- Job: hold the fixed half of a battery's drawer connector and the panel sockets of two wheel motors inside a mobile robot's base.
- Datum: top of a flat 3 mm steel pan (z = 0), robot's centreline (x = 0), drive axle (y = 0, forward negative).
- Battery connector: mounting face at y = −12, facing rearward; centre at z = 64. Body 44 × 14 mm, two M4 fixings 66 mm apart, flange 80 × 24.
- Motor sockets: two, M22 thread, 28 mm flange. Their mating plugs are 55 mm long.
- Motor leads come out of the axle ends at x = ±89, y = 0, z = 52 and must bend freely, as the axles rock a few degrees.
- Upright stiffeners leave 147 mm of width.
- Load: 100 N forward as the battery is pushed home.
- Indoors, dry. 200 a year.

Both connectors need upright faces on a flat floor, so one U-shaped bracket does both jobs. It is laser-cut and bent from 3 mm 5052-H32, held by four M4 screws on a 50 × 60 mm pattern.

The rear leg puts its face at y = −12. The 100 N push acts about 61 mm above the base: 6.1 N·m on a section 84 mm wide and 3 mm thick gives 48 MPa, well inside the alloy's yield of about 190.

The motor sockets go in the front leg, 98 mm ahead face to face, at x = ±55 and at the axle's own height of 52 mm. The 55 mm plugs then point back toward the axle and leave about 50 mm for the leads to bend, without a step in height.

The front leg is 144 mm wide to hold both sockets and still fits between the stiffeners. The rear leg is only 84 mm wide, which leaves its flanks free for the leads.

CAD program (build123d, mm):

```python
"""Plug bracket. The battery runs onto a plug in its rear leg; the motors plug into its front leg.
The origin lies on the pan's top, midway between the legs' outer faces, 61 ahead of the drive axle. Heights among the constants count from the ground, 28 below the pan's top."""

import math
from build123d import *

PAN_Z = 25
PAN_T = 3
PAN_TOP = PAN_Z + PAN_T
WHEEL_D = 160
AXLE_Z = WHEEL_D / 2
BATTERY_PLUG_Z = 92
JACK_T, JACK_YS, JACK_HALVES, JACK_TOPS, JACK_BOLTS = 3, (-12, -110), (42, 72), (108, 100), (50, 60)  # plug bracket: its battery leg and its motor leg
BATTERY_PLUG_SIZE, BATTERY_PLUG_BOLTS, MOTOR_PLUG_X = (44, 14), 66, 55
SWITCH_HOLE = 22.3
CLEAR = {3: 3.4, 4: 4.5, 5: 5.5, 6: 6.6, 8: 9, 10: 10.5}


def four(x, y, about=(0, 0)):
    return [(about[0] + i * x, about[1] + j * y) for i in (-1, 1) for j in (-1, 1)]


def pattern(sizes, about=(0, 0)):
    return four(sizes[0] / 2, sizes[1] / 2, about)


def pair(x, y):
    """Left, then right."""
    return [(x, y), (-x, y)]


def folded(corners, thick, radius=None):
    """The section of a bent strip, from the corners of its middle line."""
    radius = radius or thick
    points = [Vector(*corner) for corner in corners]
    ways = [(b - a).normalized() for a, b in zip(points, points[1:])]
    lefts = [Vector(-way.Y, way.X) for way in ways]
    mitres = [lefts[0], *((a + b) / (1 + a.dot(b)) for a, b in zip(lefts, lefts[1:])), lefts[-1]]
    with BuildSketch() as section:
        Polygon(*(p - m * thick / 2 for p, m in zip(points, mitres)), *[p + m * thick / 2 for p, m in zip(points, mitres)][::-1], align=None)
        for point, mitre, a, b in zip(points[1:], mitres[1:], ways, ways[1:]):
            inward = mitre * math.copysign(thick / 2, a.cross(b).Z)
            fillet(section.vertices().sort_by_distance(point + inward)[0], radius)
            fillet(section.vertices().sort_by_distance(point - inward)[0], radius + thick)
    return section.sketch


def flange(start, end, outward, way, height, thick):
    """A flange bent square off a plate. start and end lie where the bend begins, on the face that is inside the bend."""
    start, end, outward = Vector(start), Vector(end), Vector(outward)
    along = outward.cross(Vector(way))
    plane = Plane(start if (end - start).dot(along) > 0 else end, x_dir=outward, z_dir=along)
    with BuildPart() as wing:
        extrude(plane * folded([(-1, -thick / 2), (1.5 * thick, -thick / 2), (1.5 * thick, height - thick)], thick), (end - start).length, dir=along)
    return wing.part


y = (JACK_YS[0] - JACK_YS[1]) / 2 - 2 * JACK_T
with BuildPart() as bracket:
    with BuildSketch():
        Polygon(*pair(JACK_HALVES[0], y), (-JACK_HALVES[1], 10 - y), *pair(-JACK_HALVES[1], -y), (JACK_HALVES[1], 10 - y), align=None)
        with Locations(*pattern(JACK_BOLTS)):
            Circle(CLEAR[4] / 2, mode=Mode.SUBTRACT)
    extrude(amount=JACK_T)
    for j, half, top in zip((1, -1), JACK_HALVES, JACK_TOPS):
        add(flange((-half, j * y, JACK_T), (half, j * y, JACK_T), (0, j, 0), (0, 0, 1), top - PAN_TOP, JACK_T))
    with BuildSketch(Plane.XZ), Locations((0, BATTERY_PLUG_Z - PAN_TOP)):
        RectangleRounded(BATTERY_PLUG_SIZE[0] + 2, BATTERY_PLUG_SIZE[1] + 2, 1)
        with GridLocations(BATTERY_PLUG_BOLTS, 0, 2, 1):
            Circle(CLEAR[4] / 2)
    extrude(amount=-2 * y, mode=Mode.SUBTRACT)
    with BuildSketch(Plane.XZ), Locations(*pair(MOTOR_PLUG_X, AXLE_Z - PAN_TOP)):
        Circle(SWITCH_HOLE / 2)
    extrude(amount=2 * y, mode=Mode.SUBTRACT)

result = bracket.part
```
